A toothed plate, 8 mm thick, grips a 10A roller chain and is held between two cheeks that stand 24 mm apart. On each side of the plate one of these parts fills the space to the cheek. Take the line of the chain's pins as datum: two M6 screws, 40 mm apart along the chain, pass through everything 19 mm behind it, and the toothed plate reaches back 30 mm. The chain's side plates stand out sideways past the toothed plate and reach 7.3 mm behind the pin line, and they mustn't be touched. The chain pulls with up to 1.5 kN, in both directions. We need 800 a year.

The space between toothed plate and cheek is (24 - 8) / 2 = 8 mm, so the part is a piece of 8 mm plate. S235 is enough: if the screws had to carry the 1.5 kN by bearing alone, each hole would see 375 N on 6 x 8 mm, about 8 MPa.

The chain sets its front edge. The side plates come back to 7.3 mm, and I stop at 8 mm, which leaves 0.7 mm. From there it runs back to 30 mm, flush with the toothed plate, so it is 22 mm wide. It is 70 mm long, to support the toothed plate over its whole length.

The outline is laser cut with 2 mm corners, and the two 6.6 mm holes are drilled. It is symmetrical, so it can't be fitted the wrong way round. Tumbling and zinc finish it.

The part in build123d (millimetres):

```python
"""Claw packer."""

from build123d import *

CLEAR = {3: 3.4, 4: 4.5, 5: 5.5, 6: 6.6, 8: 9, 10: 11, 12: 13}  # ISO 273 clearance holes
CLAW_L, CLAW_T, CLAW_BACK, CLAW_GAP, CLAW_SCREW = 70, 8, 30, 8, (19, 20)
CUT = Mode.SUBTRACT
XY = Plane.XY
XZ = Plane.XZ  # its normal is -y


def both(half):
    return -half, half


def rod(d, span, axis="z", at=((0, 0),), mode=Mode.ADD):
    """Cylinders along an axis; at holds their other two coordinates."""
    mid = sum(span) / 2
    with Locations(*({"x": (mid, u, v), "y": (u, mid, v), "z": (u, v, mid)}[axis] for u, v in at)):
        Cylinder(d / 2, abs(span[1] - span[0]), rotation={"x": (0, 90, 0), "y": (90, 0, 0), "z": (0, 0, 0)}[axis], mode=mode)


def holes(d, span, axis="z", at=((0, 0),)):
    rod(d, span, axis, at, CUT)


def slab(size, span, r, at=(0, 0), plane=XY, mode=Mode.ADD):
    """A rectangle with round corners, extruded."""
    with BuildSketch(plane.offset(span[0])) as sketch:
        with Locations(at):
            RectangleRounded(*size, r)
    extrude(sketch.sketch, span[1] - span[0], mode=mode)


CLAW_HOLES = [(-CLAW_SCREW[0], z) for z in both(CLAW_SCREW[1])]

with BuildPart() as part:
    slab((CLAW_BACK - CLAW_GAP, CLAW_L), both(CLAW_T / 2), 2, (-CLAW_SCREW[0], 0), XZ)
    holes(CLEAR[6], both(CLAW_T), "y", CLAW_HOLES)

result = part.part
```
